- Purpose: drives the ring gear that rolls a robot's forearm.
- Datum: the gearbox's mounting face. Output shaft 16 mm, 33 long, with a 5 mm key standing 2 proud, from 8 to 30 mm.
- The gearbox's pilot, 52 mm across, stands 7 mm high; the gearbox and this part go in together through its 52 mm bore.
- Ring gear: module 1.5, 75 teeth, each cut 0.06 mm thin, centres 79.4 mm apart, teeth from 16 to 32 mm. Wanted ratio about 2.4.
- 26 N m rated, 62 N m peak, 150 rpm, reversing, in grease.
- Play shows directly at the torch: 0.02 mm wanted at the tightest place. Fitters may try several pieces.
- No press force may pass through the gearbox.
- 300 fitted a year.

Thirty-one teeth give 75/31 = 2.42. The tips measure 49.5 mm and pass the 52 mm bore.

At peak the tooth force is 62/0.02325 = 2670 N, about 310 MPa at the root of a 16 mm contact. That calls for case-hardened 16MnCr5, hobbed and then ground.

The centres are 0.1 mm closer than nominal to take up play, so each tooth is cut 0.06 mm thin, like the ring gear's, to keep the mesh free: of 0.12 mm the closer centres take 0.073 and leave 0.047 mm. Finished pinions are sorted by tooth span, and the fitter picks the one that leaves 0.02 mm.

That means fitting and removing it by hand. The bore slides on, and an M4 set screw in a 32 mm hub, 7 long, bears on the key. The piece is 25 mm long, ends flush with the shaft and stays 1 mm off the pilot. The key is the tightest spot: 7750 N on 2 × 17 mm is 228 MPa at peak.

The part in build123d (millimetres):

```python
"""J4 pinion. z = 0 is its end flush with the shaft's, 33 mm from the gearbox's mounting face; Z points back toward the gearbox."""

import math
from typing import NamedTuple
from build123d import *

LEAD = 0.5  # chamfer on turned corners
AXIS = (0, 0)


def polar(radius, angle, about=AXIS):
    return about[0] + radius * math.cos(math.radians(angle)), about[1] + radius * math.sin(math.radians(angle))


class Wrap(list):
    """Circles (u, v, radius) that an outline wraps anticlockwise."""


CAP_SCREWS = {3: (0.5, 5.5, 2.5, 3.4), 4: (0.7, 7, 3, 4.5), 5: (0.8, 8.5, 4, 5.5), 6: (1, 10, 5, 6.6), 8: (1.25, 13, 6, 9), 10: (1.5, 16, 8, 11), 12: (1.75, 18, 10, 13.5)}  # pitch, head, key, clearance hole


class Keyed(NamedTuple):
    """A shaft's end with a DIN 6885 key."""
    shaft: tuple  # diameter, length
    key: tuple  # width, height over the shaft, length


J4_MODULE = 1.5
J4_PINION_TEETH = 31
J4_GEAR_FACE = 16
J4_PINION_HUB = (32, 7)
GEARBOX_SHAFT = Keyed((16, 33), (5, 2, 22))


def spot(axis, at, level):
    """The point whose coordinate along the axis is level, and whose other two are at."""
    point = list(at[:2])
    point.insert("XYZ".index(axis[-1]), level)
    return Vector(*point)


def wrap(corners, inset=0):
    """The circles of an outline, moved inward by inset."""
    if isinstance(corners, Wrap):
        return Wrap((u, v, r - inset) for u, v, r in corners)
    points = [(complex(c[0], c[1]), c[2] if len(c) > 2 else 0) for c in corners]
    if sum((a.conjugate() * b).imag for (a, _), (b, _) in zip(points, points[1:] + points[:1])) < 0:
        points.reverse()
    circles = Wrap()
    for (a, _), (b, r), (c, _) in zip(points[-1:] + points, points, points[1:] + points[:1]):
        come, go = (b - a) / abs(b - a), (c - b) / abs(c - b)
        side = math.copysign(1, (go / come).imag)
        r = side * max(r - side * inset, 0.5) if r else 0
        centre = b + 1j * (come + go) / (1 + (go / come).real) * (r + inset)
        circles.append((centre.real, centre.imag, r))
    return circles


def path(outline, inset=0):
    """For each circle of the outline: where the outline meets it, the middle of its arc, and where it leaves."""
    circles = [(complex(u, v), r) for u, v, r in wrap(outline, inset)]
    ways = [(b - a) / abs(b - a) * complex(math.sqrt(1 - (s := (q - r) / abs(b - a)) ** 2), -s) for (a, r), (b, q) in zip(circles, circles[1:] + circles[:1])]
    out = []
    for (c, r), come, go in zip(circles, ways[-1:] + ways, ways):
        turn = math.atan2((go / come).imag, (go / come).real)
        turn += math.copysign(2 * math.pi, r) if turn * r < 0 else 0
        out.append([(p.real, p.imag) for way in (come, come * complex(math.cos(turn / 2), math.sin(turn / 2)), go) for p in [c - 1j * r * way]])
    return out


def rim(axis, outline, level, inset=0):
    arcs, edges = [[spot(axis, p, level) for p in arc] for arc in path(outline, inset)], []
    for (a, m, b), (c, _, _) in zip(arcs, arcs[1:] + arcs[:1]):
        edges += [Edge.make_three_point_arc(a, m, b)] if (a - b).length > 1e-6 else []
        edges += [Edge.make_line(b, c)] if (b - c).length > 1e-6 else []
    return Wire(edges)


def edges_at(shape, axis, level):
    k = "XYZ".index(axis)
    return [e for e in shape.edges() if all(abs(tuple(e @ t)[k] - level) < 1e-3 for t in (0, 0.5, 1))]


def rod(axis, at, d, start, end, d_end=None, edge=0):
    """A cylinder, or a cone that ends at d_end."""
    plane = Plane(spot(axis, at, start), z_dir=spot(axis, AXIS, end - start))
    solid = Solid.make_cylinder(d / 2, abs(end - start), plane) if d_end is None else Solid.make_cone(d / 2, d_end / 2, abs(end - start), plane)
    return solid.fillet(edge, edges_at(solid, axis, end)) if edge else solid


def block(x, y, z):
    return Solid.make_box(x[1] - x[0], y[1] - y[0], z[1] - z[0], Plane((x[0], y[0], z[0])))


def spun(profile, axis="Z"):
    """A profile of (radius, level) revolved about the axis."""
    face = Face(rim("Y", [(p[1], p[0], *p[2:]) for p in profile] if axis == "X" else profile, 0))
    return Solid.revolve(face, 360, Axis.X if axis == "X" else Axis.Z)


def sign(side):
    return 1 if side[0] == "+" else -1


class Holes(NamedTuple):
    """Drilled holes. thread: the depth of an ISO thread of size d; sink: diameter and floor of a counterbore."""
    side: str
    spots: list
    d: float
    top: float
    depth: float
    thread: float = 0
    sink: tuple = ()
    reamed: bool = False
    jig: bool = False

    def solids(self):
        form = hole(self.d, self.depth, self.thread, self.reamed, jig=self.jig)
        if self.sink:
            form += rod("Z", AXIS, self.sink[0], 0, -abs(self.sink[1] - self.top))
        return [facing(self.side, at, self.top) * form for at in self.spots]


def facing(side, at=AXIS, level=0, turn=0):
    """The place whose Z points to that side."""
    return Plane(spot(side, at, level), x_dir=(0, 1, 0) if side[1] == "X" else (1, 0, 0), z_dir=spot(side, AXIS, sign(side))).location * Rot(0, 0, turn)


def tap_drill(size, pitch=None):
    return round(size - (pitch or CAP_SCREWS[size][0]) + 0.01, 1)


def hole(d, depth, thread=0, reamed=False, pitch=None, jig=False):
    """A hole from z = 0 downward that ends in the drill's point: 140 degrees on the machines, 118 in a jig."""
    r = (tap_drill(d, pitch) if thread else d - 0.2 * reamed) / 2
    wide = thread or (depth - (0 if jig else 1)) * reamed
    steps = [(d / 2, 0), (d / 2, -wide), (r, -wide)] if wide else [(r, 0)]
    return spun([(0, 0), *steps, *[(r, -depth)] * (wide < depth), (0, -depth - r * math.tan(math.radians(31 if jig else 20)))])


def machine(cuts):
    """Takes the features out of the part that is being built: faces and seats in turn, then all holes."""
    for cut in cuts:
        if not isinstance(cut, Holes):
            add(cut.solids(), mode=Mode.SUBTRACT)
    if holes := [solid for cut in cuts if isinstance(cut, Holes) for solid in cut.solids()]:
        add(holes, mode=Mode.SUBTRACT)


class Turned(NamedTuple):
    """A turned blank along Z from start: its outside and its bore as steps of (diameter, end).
    cones: the lead-ins (radial, axial) of its first and last end, where they are more than a chamfer; grooves: (diameter, from, to) in its outside."""
    start: float
    outside: list
    inside: list = []
    cones: tuple = ((), ())
    grooves: list = []

    def line(self, inner=False):
        """The (radius, z) corners of the outside or the bore, each outer corner chamfered."""
        steps, way, points = self.inside if inner else self.outside, -1 if inner else 1, []
        beyond = 1000 * inner
        for (before, z0), (d, z1), (after, _) in zip([(beyond, self.start)] + steps, steps, steps[1:] + [(beyond, 0)]):
            (r0, c0), (r1, c1) = [cone if cone and not other else [min(LEAD, way * (d - other) / 2)] * 2 for other, cone in zip((before, after), self.cones)]
            points += [(d / 2 - way * r0, z0), (d / 2, z0 + c0)] if c0 > 0 else [(d / 2, z0)]
            points += [(d / 2, z1 - c1), (d / 2 - way * r1, z1)] if c1 > 0 else [(d / 2, z1)]
        return [p for p, q in zip(points, [None] + points) if q is None or math.dist(p, q) > 1e-6]

    def section(self):
        return self.line() + (self.line(True)[::-1] if self.inside else [(0, self.outside[-1][1]), (0, self.start)])


def lathe(blank):
    """Revolves the blank in the part that is being built."""
    with BuildSketch(Plane.XZ) as section:
        Polygon(*blank.section(), align=None)
        for d, start, end in blank.grooves:
            Polygon((d / 2, start), (d, start), (d, end), (d / 2, end), align=None, mode=Mode.SUBTRACT)
    revolve(section.sketch, Axis.Z)


def backlash(module):
    return 0.04 * module


def tooth_half(module, teeth, r):
    """Half the angle that an involute tooth takes at radius r."""
    involute = lambda a: math.tan(a) - a
    pitch, pressure = module * teeth / 2, math.radians(20)
    return (math.pi * module / 2 - backlash(module)) / (2 * pitch) + involute(pressure) - involute(math.acos(min(pitch * math.cos(pressure) / r, 1)))


def tooth_gaps(module, teeth, start, end):
    """The gaps of a spur gear; a tooth points along +X."""
    pitch = module * teeth / 2
    radii = [pitch + module * k for k in (-1.25, -0.8, -0.4, 0, 0.5, 1.05)]
    flanks = [[Vector(*polar(r, way * math.degrees(math.pi / teeth - tooth_half(module, teeth, r))), start) for r in radii] for way in (1, -1)]
    outside = Vector(radii[-1] + module, 0, start)
    gap = Face(Wire([*map(Edge.make_spline, flanks), Edge.make_line(flanks[0][0], flanks[1][0]), *(Edge.make_line(f[-1], outside) for f in flanks)]))
    gap = Solid.extrude(gap, (0, 0, end - start))
    return [Rot(0, 0, (k + 0.5) * 360 / teeth) * gap for k in range(teeth)]


def keyway(motor, start, end):
    return block((0, motor.shaft[0] / 2 + motor.key[1] + 0.3), (-motor.key[0] / 2, motor.key[0] / 2), (start, end))


def tip(module, teeth):
    return module * (teeth + 2)


def set_screw_hole(size, blank, level):
    """Tapped from the hub's side into the keyway."""
    hub_r, bore_r = blank.outside[-1][0] / 2, blank.inside[0][0] / 2
    return Holes("+X", [(0, level)], size, hub_r, hub_r - bore_r + 3, hub_r - bore_r + 1)


J4_PINION_LENGTH = J4_GEAR_FACE + 2 + J4_PINION_HUB[1]
J4_PINION = Turned(0, [(tip(J4_MODULE, J4_PINION_TEETH), J4_GEAR_FACE + 2), (J4_PINION_HUB[0], J4_PINION_LENGTH)], [(GEARBOX_SHAFT.shaft[0], J4_PINION_LENGTH)])
J4_PINION_CUTS = [set_screw_hole(4, J4_PINION, J4_PINION_LENGTH - J4_PINION_HUB[1] / 2)]
blank = J4_PINION
cuts = J4_PINION_CUTS
more = [*tooth_gaps(J4_MODULE, J4_PINION_TEETH, -1, J4_GEAR_FACE + 3), keyway(GEARBOX_SHAFT, -1, J4_PINION_LENGTH + 1)]

with BuildPart() as piece:
    lathe(blank)
    machine(cuts)
    if more:
        add(more, mode=Mode.SUBTRACT)

result = piece.part
```
